Between a juicer's motor and its output gear, this part turns at about 560 rpm on a fixed 6 mm steel axle, in grease, and passes on up to 1 Nm when the reamer stalls. Heights are from the case boss it stands on, 10 mm across; the cover's boss lies 14.5 mm above. The motor's steel pinion has 12 teeth of module 1 with a shift of +0.35, 34 mm away, from −1.5 to 6.5 mm. The acetal output gear has 57 teeth of module 1.25 with a shift of −0.35, 42.5 mm away; its 8 mm face starts at 10 mm, sinks to 7 mm under load, and must slide along the teeth as it does. Yearly need is 100,000, for short runs in a home kitchen.

Both neighbours are given, so the centres settle the teeth: 56 of module 1 for the wheel and 11 of module 1.25 for the small pinion. Moulding both in one piece saves a joint that would have to carry 1 Nm. Glass-filled nylon is strong enough and unlike both steel and acetal.

Eleven teeth would be undercut at their roots, so the pinion is shifted by +0.35, and the wheel by −0.35 to suit the motor's pinion. The pinion's teeth run from 6 to 14 mm, so 7 mm mesh when the output gear has sunk. Stalled, 1 Nm at 6.9 mm is about 140 N, or 70 MPa at the root.

The wheel is 6 mm wide with a 3 mm web, recessed from below to keep the walls even. The 6.2 mm bore runs free on the axle, with 0.5 mm of end play.

CAD program (FreeCAD, mm):

```python
"""Cluster gear."""

from math import acos, cos, pi, radians, sin, tan

import FreeCAD as App
import Part
from FreeCAD import Vector

DRAFT = 1
GEAR_W = 8
WEB = 3
WHEEL_T = 56
PINION_T = 11
FAST_MODULE, SLOW_MODULE, SHIFT, BACKLASH = 1, 1.25, 0.35, 0.18
WHEEL_W = 6
AXLE_BOSS = 10
AXLE_BORE = 6.2


def slope(angle):
    return tan(radians(angle))


def post(d, root, tip, draft=DRAFT):
    """A boss or a cored hole along Z, d across at its tip and wider toward its root."""
    height = abs(tip - root)
    return Part.makeCone(
        d / 2 + height * slope(draft), d / 2, height, Vector(0, 0, root), Vector(0, 0, tip - root)
    )


def teeth(count, module, shift, z=0):
    """A spur gear's outline at height z, 20 degrees, with a tooth on +X."""
    pitch = count * module / 2
    base, tip, root = pitch * cos(radians(20)), pitch + (1 + shift) * module, pitch + (shift - 1.3) * module
    start = max(base, root + 0.25 * module)
    middle = (start + tip) / 2

    def involute(r):
        return tan(acos(base / r)) - acos(base / r)

    def polar(r, angle):
        return Vector(r * cos(angle), r * sin(angle), z)

    def flank(r, side, k):
        angle = (pi / 2 + 2 * shift * slope(20) - BACKLASH / 2) / count + involute(pitch) - involute(r)
        return polar(r, side * angle + 2 * pi * k / count)

    outline = []
    for k in range(count):
        outline += [
            Part.Arc(flank(start, -1, k), flank(middle, -1, k), flank(tip, -1, k)).toShape(),
            Part.LineSegment(flank(tip, -1, k), flank(tip, 1, k)).toShape(),
            Part.Arc(flank(tip, 1, k), flank(middle, 1, k), flank(start, 1, k)).toShape(),
            Part.Arc(
                flank(start, 1, k),
                polar(root, 2 * pi * (k + 0.5) / count),
                flank(start, -1, (k + 1) % count),
            ).toShape(),
        ]
    return Part.Face(Part.Wire(outline))


wheel = teeth(WHEEL_T, FAST_MODULE, -SHIFT).extrude(Vector(0, 0, WHEEL_W))
wheel = wheel.cut(post(WHEEL_T * FAST_MODULE - 9, 0, WHEEL_W - WEB))
boss = post(AXLE_BOSS, WHEEL_W, 0)
pinion = teeth(PINION_T, SLOW_MODULE, SHIFT, WHEEL_W).extrude(Vector(0, 0, GEAR_W))
bore = Part.makeCylinder(AXLE_BORE / 2, WHEEL_W + GEAR_W)

cluster = wheel.fuse(boss).fuse(pinion).cut(bore).removeSplitter()

result = cluster
Part.show(result)
```
